Gripper fingers get swapped, and each must come back to the same place on its jaw. Give me the locating piece for that joint. Jaw and finger each have two 5 mm H7 seats, 2 mm deep, 12 mm apart and facing each other, and an M3 screw runs through the middle of each pair. The joint faces must close fully. The worst case is 200 N sideways on the finger, 50 mm from the middle of the pair, which is about 930 N across one locating point. There are two per jaw and four jaws, so 3,200 a year.

A ring round the screw locates the finger without taking any more of the jaw's length. It is 4.98 in diameter, so it goes into the H7 seats by hand with little play, and its 3.2 bore clears the M3 screw.

The two seats add up to 4 mm. At 3.8 long the sleeve can't hold the faces apart, and once they close it can't fall out.

The side load shears a ring of 11.4 mm²: 930/11.4 = 82 MPa. That is easy for steel, but the edges must not bruise over many finger changes. So it is 100Cr6, turned from bar, hardened and ground centreless, which suits a plain cylinder in thousands. Both outer edges have 0.3 chamfers to start it in its seat.

The model, in CadQuery:

```python
"""Centring sleeve."""

import cadquery as cq

EDGE = 0.3
SLEEVE_D = 5
SLEEVE_BORE = 3.2
SLEEVE_L = 3.8
SLEEVE_PLAY = 0.02

result = (
    cq.Workplane("XY")
    .circle((SLEEVE_D - SLEEVE_PLAY) / 2)
    .extrude(SLEEVE_L)
    .edges("%CIRCLE")
    .chamfer(EDGE)
    .faces(">Z")
    .workplane(origin=(0, 0, 0))
    .hole(SLEEVE_BORE)
)
```
